- The grip of a grinding machine's hand wheel, 300 mm across, which the operator turns for minutes at a time, often with wet or oily hands.
- It sits on a cast iron spider with four spokes. The spider's outer seat is a plain cylinder, 256.09 mm in diameter and 18 mm wide, centred on the rim's middle plane.
- It must not creep on the spider or show a gap. Allow a pull of 150 N along the rim.
- No edge may be felt anywhere that a hand reaches.
- Coolant mist, oil and grinding dust; the surface is rubbed by hands all day.
- Each machine has two such wheels: 240 a year.

What the hand needs is a round, smooth section, and what the spider needs is a plain bore. The rim is a ring of 26 mm round section with its inside turned away to 256 mm.

That cut alone would leave a flat band 18.8 mm wide with a sharp edge of 134° on each side, 0.4 mm proud of the spider, where the fingertips close round the grip.

Both edges are therefore rounded to a radius of 0.8 mm. The band is then still 18.07 mm wide and covers the 18 mm seat, so the spider's corners stay below the rim's surface. Should the rim sit 0.2 mm off the middle, the rounding stands only 0.17² / (2 x 0.8) = 0.02 mm off the seat's corner on one side.

The bore is 0.09 mm smaller than the seat, and this fit alone holds the rim; no screw heads interrupt the grip. Even on a rigid spider the ring would be stretched to only 0.09 / 256 x 210 000 = 74 MPa, which S235 carries easily. Warmed by 100 K the bore grows by about 0.3 mm, and the rim drops on.

It is turned in steel rather than cast with the spider, because a turned steel surface takes bright chrome, and chrome stands up to wet hands and grit.

The part in OpenSCAD (millimetres):

```openscad
// Wheel rim.

$fn = 192;

WHEEL_OD = 300;
RIM_D = 26;
RIM_SEAT = 256;
EDGE_R = 0.8;  // on both sides of the band; from 0.9 the seat would show

eps = 0.01;

module rim_profile() {
    // shrunk and grown again, which rounds the two edges that the cut leaves
    offset(r = EDGE_R) offset(r = -EDGE_R) difference() {
        translate([(WHEEL_OD - RIM_D) / 2, 0])
            circle(d = RIM_D);
        translate([0, -RIM_D / 2 - eps])
            square([RIM_SEAT / 2, RIM_D + 2 * eps]);
    }
}

rotate_extrude()
    rim_profile();
```
